Needed 1,500 times a year, this sleeve joins the magnets of a four-pole servo rotor to its shaft, carries their flux and passes 15 Nm peak at up to 3000 rpm and 115 °C. The shaft's seat is 25.04 mm across, with 121 mm free for the sleeve between two end rings. Taking one end of the sleeve as zero, twelve arc magnets, each 40 mm long, 78 degrees wide and 21.05 mm in inside radius, lie from 0.5 to 120.5 mm in three rows of four, each row turned 5 degrees on from the last; they must keep these places while they are bonded, and they drive 0.41 T through a gap at 30 mm radius.

A plain sleeve is turned from bar and reamed. The outside is 42 mm, which leaves 0.05 mm for adhesive. The wall of 8.5 mm carries half a pole's flux at 0.41 × 20.4 / 8.5 = 1.0 T.

The bore is 25.00 mm, so the sleeve is shrunk on with 0.04 mm. That presses with about 108 MPa and puts an equivalent stress near 300 MPa on the bore. Plain carbon steel would have little in hand, so I use quenched and tempered 42CrMo4. The grip far exceeds 15 Nm, and no key is needed.

Between neighbouring magnets is a gap of 12 degrees, or 4.4 mm at the core. Twelve drilled holes, 4 mm across and 4 mm deep, take spring pins that stand in these gaps. They set both the pitch of the poles and the 5 degree steps, so nobody has to measure angles while the adhesive cures. The holes stop short of the bore.

The part in build123d (millimetres):

```python
"""Rotor core. A pin in each gap between two magnets sets the poles' pitch and the rows' stagger."""

import functools
import math
from build123d import *

LEAD_IN = 0.5
STATOR_BORE = 60
STACK_L = 120
POLES = 4
AIR_GAP, BAND_T, MAGNET_T = 0.5, 0.5, 8
MAGNETS_D = STATOR_BORE - 2 * (AIR_GAP + BAND_T)
ROTOR_CORE_D = MAGNETS_D - 2 * MAGNET_T
MAGNET_ROWS = 3
STAGGER = 5
MAGNET_L = STACK_L / MAGNET_ROWS
END_GAP = 0.5
SPACER, SPACER_SEAT = (2.4, 4, 8), 4  # ISO 8752 spring pins between the magnets: bore, outside, length
ROTOR_CORE_L = STACK_L + 2 * END_GAP
ROTOR_SEAT_D = 25


def tan(degrees):
    return math.tan(math.radians(degrees))


def polar(r, degrees):
    return r * math.cos(math.radians(degrees)), r * math.sin(math.radians(degrees))


MAGNET_PLACES = [(row * MAGNET_L, 360 / POLES * k + STAGGER * (row - 1)) for row in range(MAGNET_ROWS) for k in range(POLES)]  # along the stack, angle
SPACER_PLACES = [(END_GAP + z + MAGNET_L / 2, angle + 180 / POLES) for z, angle in MAGNET_PLACES]  # along the rotor's core, angle


def section(points, rounds=(), radius=0):
    """A half section of (radius, z) points, to be revolved about Z; the corners listed are rounded."""
    with BuildSketch(Plane.XZ) as sketch:
        with BuildLine():
            Polyline(*points, close=True)
        make_face()
        if rounds:
            fillet([sketch.vertices().sort_by_distance((*points[k], 0))[0] for k in rounds], radius)
    return sketch.sketch


def ring_section(bore, outside, length, edge=0):
    """A ring from z = 0, with all four edges broken."""
    a, b, e = bore / 2, outside / 2, edge
    if not e:
        return section([(a, 0), (b, 0), (b, length), (a, length)])
    return section([(a, e), (a + e, 0), (b - e, 0), (b, e), (b, length - e), (b - e, length), (a + e, length), (a, length - e)])


@functools.cache
def blind_hole(d, depth, thread=0, thread_depth=0, tip=140):
    """A drilled hole from z = 0 downward, ending in the drill's point, with its thread if it has one."""
    mouth = [(thread / 2, -thread_depth), (thread / 2, 0)] if thread else []
    with BuildPart() as hole:
        revolve(section([(0, 0), (0, -depth - d / 2 / tan(tip / 2)), (d / 2, -depth), (d / 2, -thread_depth), *mouth]), Axis.Z)
    return hole.part


def facing_out(r, angle, z=0):
    return Pos(*polar(r, angle), z) * Rot(Z=angle) * Rot(Y=90)


with BuildPart() as core:
    revolve(ring_section(ROTOR_SEAT_D, ROTOR_CORE_D, ROTOR_CORE_L, LEAD_IN), Axis.Z)
    with Locations([facing_out(ROTOR_CORE_D / 2, angle, z) for z, angle in SPACER_PLACES]):
        add(blind_hole(SPACER[1], SPACER_SEAT, tip=118), mode=Mode.SUBTRACT)

result = core.part
```
